Insulation for the narrow end wall of a heat exchanger inside a ventilated cabinet.

- The wall is flat, 166 wide and 719.6 high, with no ports or fittings.
- Gas behind it reaches 300 °C; the air in the cabinet is at 35 °C.
- The insulation's own surface should stay under 70 °C.
- The insulation on the four adjoining sides will lap over this piece's edges.
- It must bear the steel's growth.
- Two ends on each of two exchangers: 160 a year.

Take ceramic fibre board at about 0.07 W/m K, and 10 W/m² K from its surface to the air. With 50 mm the heat flow is 265 / (0.05/0.07 + 0.1) = 325 W/m², and the surface lies 33 K above the air, at 68 °C. With 25 mm it would reach 93 °C. So the board is 50 thick.

Ceramic fibre sheds dust that harms the lungs, so before it is fitted the board is sealed all round in aluminised glass cloth, which is not drawn. With its bright side out, this cloth would miss the 70 °C: it radiates little, which leaves about 6 W/m² K, and the surface would lie 265 / (0.05/0.07 + 1/6) / 6 = 50 K above the air, at 85 °C. So the cloth is turned with its aluminium inward; its matt glass side gives the 10 W/m² K taken above, and 68 °C.

It covers the wall exactly, 166 × 719.6, and square edges let the adjoining boards close the corners.

The wall grows by 720 × 16e-6 × 275 = 3.2 mm in height. Dabs of soft silicone, of a grade for 300 °C, give with it, where a rigid bond would tear the board.

A rectangle without holes is simply routed from sheet, and all four are alike.

CAD program (CadQuery, mm):

```python
"""Casing end board. It is sealed all round in aluminised glass cloth, aluminium inward (not drawn)."""

import cadquery as cq

LAG_T = 50
PLATE_PITCH = 3.6
PLATES = 45
CASING, CASING_T, CORE_W = 719.6, 2, PLATES * PLATE_PITCH
CASING_W = CORE_W + 2 * CASING_T

result = cq.Workplane("XY").rect(CASING_W, CASING).extrude(LAG_T)
```
